Insulating link of a vacuum breaker pole, between an earthed shaft and the live moving contact. 900 a year. Breaker open; x from the pole's axis, z up from the contact's braid.

- Slides in two guides bored 34.2, at z 24 to 34 and 47 to 61.
- Below, a live stud Ø13.9 reaches up to z 66. A pin Ø8 crosses its slot at z 56. Disc springs Ø28 stand round it from z 16 to 38 and push up with 2.2 kN at most.
- Above, a crank's roller, Ø16 and 24 wide, moves from x -18, z 101 to x 5.6, z 88.4 and so drives the link 12.5 down. The stud goes down 9. The roller runs on a steel plate 35 × 24 × 3.
- On opening, the roller jerks the link up with 4 kN, near x -6.
- The shaft, Ø20, lies at x 11, z 127. A steel pin Ø6 crosses it from x -9 to 31, and turns with it and the crank.
- 35 mm from stud to shaft, not counting loose metal. SF6.

It must insulate and take a 4 kN jerk, so I mill it from G10 laminate. The lower part is a cylinder of Ø34 for the guides, and the upper part a yoke 24 mm thick round the roller.

The jerk bends the bridge over the roller, 45 mm long and 10.9 mm high: 4000 × 45 / 4 / (24 × 10.9² / 6) = 95 MPa. On the right the bridge is 4 mm lower, and the stress there is much the same. It passes 1 mm under the shaft there, and at full height it would strike it.

The springs sit in a pocket of Ø28.6, which leaves a 2.7 mm wall inside the guides. The stud's bore ends at z 71, with 19 mm of solid laminate under the steel plate. With the breaker closed, 20 mm from stud to plate and 17 from roller to the end of the shaft's cross pin make 37 mm.

The cylinder ends at z 76, so the yoke stops 2.5 mm above the upper guide when closed.

The part in build123d (millimetres):

```python
"""Push rod. Houses the contact spring. The crank's roller runs in its yoke, whose bridge takes the 4 kN jerk that parts the contacts with 100 MPa."""

import math
from build123d import *

RING_W = 375
AXIS_X = (222, RING_W + 222, 1024)  # middle of each drive
BAR_T = 8
BOTTLE_L = 190
GAP = 9
BOTTLE_Z = 1231
POLE_DX = 11  # the shaft lies beside the poles' axis, so that the rollers press within 6 of it while the contacts touch
POLE_CRANK_R = 39
POLE_OPEN = 222
POLE_ROLLER_D = 16
YOKE_T = 24
WIPE_PIN_Z = 56
WEAR_T = 3
STUD_COLLAR = 16
CONTACT_SPRING_L = 22
PUSH_ROD_D, PUSH_ROD_Z, YOKE_WALL, YOKE_BRIDGE = 34, (22, 76), 7, 11
MAIN_AT = (AXIS_X[2], 1565)


def polar(r, angle, about=(0, 0)):
    return about[0] + r * math.cos(math.radians(angle)), about[1] + r * math.sin(math.radians(angle))


POLE_X, STEM_Z = MAIN_AT[0] - POLE_DX, BOTTLE_Z + BOTTLE_L + GAP
CRANK_PIN = polar(POLE_CRANK_R, POLE_OPEN, MAIN_AT)
ON = (Align.CENTER, Align.CENTER, Align.MIN)
CUT = Mode.SUBTRACT


def rect(x0, x1, y0, y1, r=0, mode=Mode.ADD):
    with Locations(((x0 + x1) / 2, (y0 + y1) / 2)):
        if r:
            RectangleRounded(abs(x1 - x0), abs(y1 - y0), r, mode=mode)
        else:
            Rectangle(abs(x1 - x0), abs(y1 - y0), mode=mode)


def outline(*points, mode=Mode.ADD):
    area = sum(a[0] * b[1] - b[0] * a[1] for a, b in zip(points, points[1:] + points[:1]))
    Polygon(*(points if area > 0 else points[::-1]), align=None, mode=mode)


def inside_corners(sketch):
    face = sketch.face()
    return [corner for corner in face.outer_wire().vertices() if sum(face.is_inside(polar(0.1, a, tuple(corner))) for a in range(5, 360, 10)) > 19]


def rod(d, z0, z1, at=((0, 0),), mode=Mode.ADD):
    with Locations(*[(x, y, z0) for x, y in at]):
        Cylinder(d / 2, z1 - z0, align=ON, mode=mode)


def drill(axis, d, points, reach=10):
    """Holes along an axis, reaching so far to both sides of each point."""
    with Locations(*points):
        Cylinder(d / 2, 2 * reach, rotation={"X": (0, 90, 0), "Y": (90, 0, 0), "Z": (0, 0, 0)}[axis], mode=CUT)


x, z = CRANK_PIN[0] - POLE_X, CRANK_PIN[1] - STEM_Z - BAR_T
(low, top), r, seat = PUSH_ROD_Z, POLE_ROLLER_D / 2, STUD_COLLAR + CONTACT_SPRING_L
left, right = x - r - 1.5, POLE_DX + r - 1.5
with BuildPart() as push_rod:
    rod(PUSH_ROD_D, low, top)
    with BuildSketch(Plane.XZ) as yoke:
        outline((left - YOKE_BRIDGE, top), (right + YOKE_BRIDGE, top), (right + YOKE_BRIDGE, z + r + YOKE_WALL), (POLE_DX - 3, z + r + YOKE_WALL),
                (0, z + r + YOKE_BRIDGE), (left - YOKE_BRIDGE, z + r + YOKE_BRIDGE))
        fillet(inside_corners(yoke), 8)
        rect(left, right, z - r - WEAR_T - 0.1, z + r + 0.15, 4, CUT)
    extrude(amount=YOKE_T / 2, both=True)
    rod(28.6, low, seat, mode=CUT)
    rod(14, seat, top - 5, mode=CUT)
    drill("X", 8, [(0, 0, WIPE_PIN_Z)], PUSH_ROD_D / 2 + 1)

result = push_rod.part
```
